- One side arm of a camera yoke. It holds a tilt pivot and the servo that drives it.
- Datum: the roll axis; y to the rear, z up. The face towards the camera is 80 mm from the yoke's middle.
- Cross bar: 12 × 8 mm, centred at y 72, z 0. Its end reaches 81 mm from the middle and has M3 threads at y 69 and 75 mm.
- Pivot at y −8, z −5: ball bearing 6 × 13 × 5 mm, fitted from the camera's side.
- Servo: case 40.4 × 20 mm, output at y −8, z 35, fixed by four M3 screws at y −22.65 and 26.85, z 30 and 40 mm. Its pinion meshes with a gear on the pivot at 40 mm centres.
- A 4 mm dowel, 18 mm above the pivot, stops the tilt at 1.6 N m.
- Landing: 24 N at the pivot.
- 200 a year, outdoors.

Gear mesh and pivot must keep their distance, so one plate carries both. I laser-cut it from 6 mm aluminium, then mill what has to fit: the servo window, the bearing seat and the bar's groove. Six millimetres gives the 5 mm bearing its seat and leaves a 1 mm lip behind it.

The window's long sides have only 0.1 mm of play on the servo's case, and they set the 40 mm centre distance. Lengthwise it has 2 mm of room. The servo's frame stands on two struts, one over the pivot and one further back.

The bar's end sits in a groove 1 mm deep, which takes the twist off the two screws. The groove runs out at the back, so the cutter passes freely.

The stop dowel is pressed into a 3.98 mm hole, reamed after the laser. At 1.6 N m it sees 89 N. The landing load bends the arm at the bar with 1.8 N m, only about 11 MPa.

CAD program (CadQuery, mm):

```python
"""Far yoke arm. z = 0 is its outer face, z = 6 the face towards the camera."""

import cadquery as cq

M3_CLEAR = 3.3
PRESS = 0.01  # interference of a bearing in its seat
SERVO_L = 40.4
SERVO_W = 20
SERVO_AXIS = 10.1
EAR_L = 54.5
EAR_PITCH = 49.5
EAR_ACROSS = 10
SERVO_MID = SERVO_AXIS - SERVO_L / 2
EAR_XY = [(SERVO_MID + x * EAR_PITCH / 2, y * EAR_ACROSS / 2) for x in (-1, 1) for y in (-1, 1)]
TILT_Y = -8
TILT_DROP = 5
TILT_BEARING = (6, 13, 5, 8.2, 8.3)  # 686
TILT_SEAT = TILT_BEARING[1] - PRESS
STOP_R = 18
STOP_D = 4
STOP_HOLE = STOP_D - 2 * PRESS
BAR_Y, BAR_W, BAR_H, BAR_SCREW = 72, 12, 8, 3
YOKE_T = 6
EYE_D = 21
EYE_LIP_D = 11
WINDOW_PLAY, WINDOW_R = 0.1, 2  # the window's long sides set the gears' centre distance
YOKE_END_H, REGISTER, REGISTER_PLAY, REGISTER_R = 13, 1, 0.1, 3.2  # the bar's ends sit in grooves of the arms
MODULE = 0.8
PINION_TEETH = 20
SECTOR_TEETH = 80
GEAR_CENTRES = MODULE * (PINION_TEETH + SECTOR_TEETH) / 2

BAR_BACK = BAR_Y + BAR_W / 2
STOP_AT = (TILT_Y, STOP_R - TILT_DROP)
TILT_SERVO_Z = GEAR_CENTRES - TILT_DROP
TILT_EARS = [(TILT_Y - x, TILT_SERVO_Z + y) for x, y in EAR_XY]
BAR_SCREWS = [(BAR_Y + side * BAR_SCREW, 0) for side in (-1, 1)]


def servo_window():
    return (
        cq.Workplane("XY", origin=(TILT_Y - SERVO_MID, TILT_SERVO_Z, 0))
        .rect(SERVO_L + WINDOW_R, SERVO_W + WINDOW_PLAY)
        .extrude(YOKE_T)
        .edges("|Z")
        .fillet(WINDOW_R)
    )


def yoke_arm():
    """x is the aircraft's y and y its z, from the roll axis."""
    back, front, sill = BAR_BACK + 1, BAR_Y - BAR_W, GEAR_CENTRES - 12
    beam = (
        cq.Workplane("XY")
        .polyline([
            (TILT_Y, -TILT_DROP - 5),
            (front, -YOKE_END_H / 2),
            (back, -YOKE_END_H / 2),
            (back, YOKE_END_H / 2),
            (front, YOKE_END_H / 2),
            (TILT_Y, -TILT_DROP + 5),
        ])
        .close()
        .extrude(YOKE_T)
    )
    tilt = cq.Workplane("XY", origin=(TILT_Y, -TILT_DROP, 0))
    eye = tilt.circle(EYE_D / 2).extrude(YOKE_T)
    mount = tilt.center(-SERVO_MID, GEAR_CENTRES).rect(EAR_L + 4, SERVO_W + 9).extrude(YOKE_T)
    post = tilt.polyline([(-5, 0), (5, 0), (5, sill), (-5, sill)]).close().extrude(YOKE_T)
    strut = tilt.polyline([(31, 2), (37, 2), (35, sill), (29, sill)]).close().extrude(YOKE_T)
    return (
        beam.union(eye)
        .union(mount)
        .union(post)
        .union(strut)
        .edges("|Z")
        .fillet(1.5)
        .cut(servo_window())
    )


def register():
    """The groove for the bar's end; it runs out at the arm's back."""
    return (
        cq.Workplane("XY", origin=(BAR_Y + BAR_W / 4, 0, YOKE_T - REGISTER))
        .rect(1.5 * BAR_W + 2 * REGISTER_R, BAR_H + REGISTER_PLAY)
        .extrude(REGISTER)
        .edges("|Z")
        .fillet(REGISTER_R)
    )


result = (
    yoke_arm()
    .cut(register())
    .faces(">Z")
    .workplane(origin=(0, 0, 0))
    .pushPoints([(TILT_Y, -TILT_DROP)])
    .cskHole(TILT_SEAT, TILT_SEAT + 0.6, 90, depth=TILT_BEARING[2])
    .pushPoints([(TILT_Y, -TILT_DROP)])
    .hole(EYE_LIP_D)
    .pushPoints(BAR_SCREWS)
    .hole(M3_CLEAR)
    .pushPoints(TILT_EARS)
    .hole(3)
    .pushPoints([STOP_AT])
    .hole(STOP_HOLE)
)
```
